- Four of these let a cabin suitcase stand on its hinged side without resting on the hinge. 80 a year.
- Datum: midway between two 3.8 mm holes in the shell's side wall, 15 mm either side along the case's height.
- The wall is 1.9 mm thick and leans 3°. Towards the broad face it turns into a 52 mm radius, starting 6.7 mm from the hole line.
- Screws come from inside: 3.5 mm tapping, 9.5 mm long.
- The hinge line lies 44 mm away towards the rim and stands 7 mm prouder than the wall at the datum.
- The lid must open at least 140° before its foot meets the one on the other half.
- Room towards the rim: 25 mm.
- One foot may take the whole case, 50 N, on hard floors.

The foot must outreach the hinge but not block the lid. At 15 mm high it holds the hinge about 8 mm off the floor. Two such feet meet when the lid has opened about 180 − 2 × atan(8 / 42) = 158°.

It is printed in nylon powder, because its underside follows the leaning wall and the start of the curve. The block begins 4 mm below the datum and the shell's shape is cut from it, so no wide gap opens where the wall turns away. The cut is slightly squarer than the shell's curves, which leaves them clear.

The pad is about 54 × 26 mm, set 5 mm towards the broad face, with 6° sides and a 5 mm rounded top. Two 2.8 mm pilots, 8.4 mm deep, take the 7.6 mm of screw that comes through the wall. They leave 6.6 mm of solid nylon to wear.

The part in build123d (millimetres):

```python
"""Side foot."""

import math
from functools import cache
from build123d import *

CASE_W = 320
CASE_H = 437
SHELL_DEEP = 96
CORNER_R, EDGE_R, DRAFT = 62, 52, 3
FOOT_L = 54
FOOT_W = 26
FOOT_H = 15
FOOT_DEEP = 40
FOOT_SHIFT = 5
FOOT_SCREW_X = 15
SCREW_PILOT_D = 2.8
SCREW_PILOT_L = 8.4
BOTTOM = (Align.CENTER, Align.CENTER, Align.MIN)


def wall(angle, along, deep, turn=0, roll=0):
    """A place on a shell's drafted side wall: z points out of the wall, y toward the broad face. turn goes on round the corner, roll round the edge."""
    half = (CASE_H if angle % 180 else CASE_W) / 2
    flat = Rot(0, 0, angle) * Pos(half - CORNER_R, along, 0) * Rot(0, 0, turn) * Pos(CORNER_R - deep * math.tan(math.radians(DRAFT)), 0, deep) * Rot(0, -DRAFT, 0) * Plane.YZ.location
    return flat * Pos(0, 0, -EDGE_R) * Rot(-roll, 0, 0) * Pos(0, 0, EDGE_R)


@cache
def shell_form(inset=0, squarer=0):
    """The solid of a half shell, rim on z = 0; inset gives its inside, squarer the seat of a fitting that clears the curves."""
    with BuildPart() as form:
        with BuildSketch():
            RectangleRounded(CASE_W - 2 * inset, CASE_H - 2 * inset, CORNER_R - inset - squarer)
        extrude(amount=SHELL_DEEP - inset, taper=DRAFT)
        fillet(form.edges().group_by(Axis.Z)[-1], EDGE_R - inset - squarer)
    return form.part


with BuildPart() as part:
    with BuildSketch(Plane.XY.offset(-4)):
        with Locations((0, FOOT_SHIFT)):
            RectangleRounded(FOOT_L + 1, FOOT_W + 1, 10)
    extrude(amount=FOOT_H + 4, taper=6)
    fillet(part.edges().group_by(Axis.Z)[-1], 5)
    add(wall(0, 0, FOOT_DEEP).inverse() * shell_form(squarer=1), mode=Mode.SUBTRACT)
    with GridLocations(2 * FOOT_SCREW_X, 0, 2, 1):
        Cylinder(SCREW_PILOT_D / 2, SCREW_PILOT_L, align=BOTTOM, mode=Mode.SUBTRACT)

result = part.part
```
